Between the two wheels on each flank of a pool robot, the inside of the rubber track lies open to fingers and leaves. Close it with one part that fits left and right, 60,000 a year.

Datum: floor midway between the axles; x outward, y forward, z up, mm.

The chassis offers three posts ending at x 166: one for a 4 mm screw at y 0, z 71, and two with sockets 8.35 across at y ±42, z 28. The wheels turn about y ±143, z 67; their covers have radius 59.4 and reach x 198. The belt's inner faces run at z 7.3 and 126.7, out to x 198. Its inner teeth end at x 184 and the wheels at x 186. It weighs about 0.3 kg a metre and is stretched to 45 N in each run. Nothing may touch belt or covers.

It carries no working load but gets knocked on pool steps. Sun, chlorine and salt.

This is an outside part in the sun, so it is ASA, injection moulded. It is symmetrical fore and aft, so the same piece turned round fits the other flank.

The plate is a shallow tray with 2.4 mm walls, from x 187 to 197. It stays 1 mm inside treads and covers, which meet a wall first. Its ends are hollowed to a radius of 62.5 mm, about 3 mm clear of the wheel covers, and run out to points above and below. It stands from z 12.5 to 123, which leaves 3.7 mm under the upper run of the belt and 5.2 mm over the lower one. Out of the water the upper run, 286 mm between the axles, sags by 0.3 × 9.81 × 0.286² / (8 × 45) m = 0.67 mm, and the pegs' play lets the plate rise by 0.16 mm, so 2.9 mm is left; with a top edge at z 126, only 0.7 mm under the belt, the two would touch. A lower edge at z 18 would leave 10.7 mm, and let a finger in to the moving belt and wheels. The widest openings now are the lower corners between plate, belt and cover, where a rod of 6.8 mm just passes, still narrower than a finger.

One screw holds it, sunk in a 12 mm well that reaches in to the post. Two hollow pegs enter the sockets by 5 mm and stop it turning. The outer edge has a 1.2 mm chamfer for knocks.

CAD program (FreeCAD, mm):

```python
"""Side plate."""

import math
import FreeCAD as App
import Part
from FreeCAD import Vector

SIDES = (1, -1)
DRAFT, LEAST_DRAFT = 1.0, 0.55
WALL = 2.6
COVE = 1.3
CLEAR = 4.5
AXLE_Y, AXLE_Z = 143, 67
WHEEL_X = 141
WHEEL_W = 45
SIDE_PLATE_X, SIDE_PLATE_Z, SIDE_PLATE_ARC, SIDE_SCREW, SIDE_WELL_D, SIDE_SEAT_X = 197, (12.5, 123), 62.5, (0, 71), 12, 166  # its edges keep clear of the sagging belt, and fingers out
SIDE_PEGS, PEG_D = [(-42, 28), (42, 28)], 8


def lean(depth, draft=DRAFT):
    """How far a drafted face moves over that depth."""
    return abs(depth) * math.tan(math.radians(draft))


def outline(half, by, x):
    """The plate's rectangle at x, moved inward."""
    y, z0, z1 = half - by, SIDE_PLATE_Z[0] + by, SIDE_PLATE_Z[1] - by
    return Part.makePolygon([Vector(x, -y, z0), Vector(x, y, z0), Vector(x, y, z1), Vector(x, -y, z1), Vector(x, -y, z0)])


def rod(d, centre, w0, w1, draft=DRAFT):
    """A boss or core pin along x, d across at w0."""
    base, way = Vector(w0, *centre), Vector(math.copysign(1, w1 - w0), 0, 0)
    if not draft:
        return Part.makeCylinder(d / 2, abs(w1 - w0), base, way)
    return Part.makeCone(d / 2, d / 2 - lean(w1 - w0, draft), abs(w1 - w0), base, way)


back, seat = WHEEL_X + WHEEL_W + 1, SIDE_SEAT_X


def form(less, half):
    """The plate's drafted block between the two wheel hollows, smaller all round by less."""
    front = SIDE_PLATE_X - less
    block = Part.makeLoft([outline(half, less, back), outline(half, less + lean(front - back), front)], True, True)
    return block.cut([rod(2 * (SIDE_PLATE_ARC + less), (s * AXLE_Y, AXLE_Z), back - 1, SIDE_PLATE_X + 1, -DRAFT) for s in SIDES])


side = form(0, 118)  # so long that the hollows cut its ends to points
side = side.makeChamfer(1.2, [e for e in side.Edges if abs(e.CenterOfMass.x - SIDE_PLATE_X) < 0.01])
side = side.cut(form(2.4, 109.5))
side = side.fuse([rod(SIDE_WELL_D + 4, SIDE_SCREW, SIDE_PLATE_X - 1, seat)]
                 + [rod(PEG_D + 0.6, spot, SIDE_PLATE_X - 1, seat - 5, LEAST_DRAFT) for spot in SIDE_PEGS])
side = side.cut([rod(SIDE_WELL_D, SIDE_SCREW, SIDE_PLATE_X, seat + WALL), rod(CLEAR, SIDE_SCREW, seat - 1, seat + 4, 0)]
                + [rod(PEG_D - 3.2, spot, seat - 5, SIDE_PLATE_X - 2.4, LEAST_DRAFT) for spot in SIDE_PEGS])

# the sharp hollow edges: round and up from the plate's inner floor, and round the bottom of the screw's well
floor = SIDE_PLATE_X - 2.4
corners = [e for e in side.Edges if e.CenterOfMass.x > back + 0.01 and any(abs(v.X - floor) < 0.01 for v in e.Vertexes)]
corners += [e for e in side.Edges if abs(e.CenterOfMass.x - (seat + WALL)) < 0.01 and e.BoundBox.YLength > 2 * CLEAR]
side = side.makeFillet(COVE, corners)

result = side
Part.show(result)
```
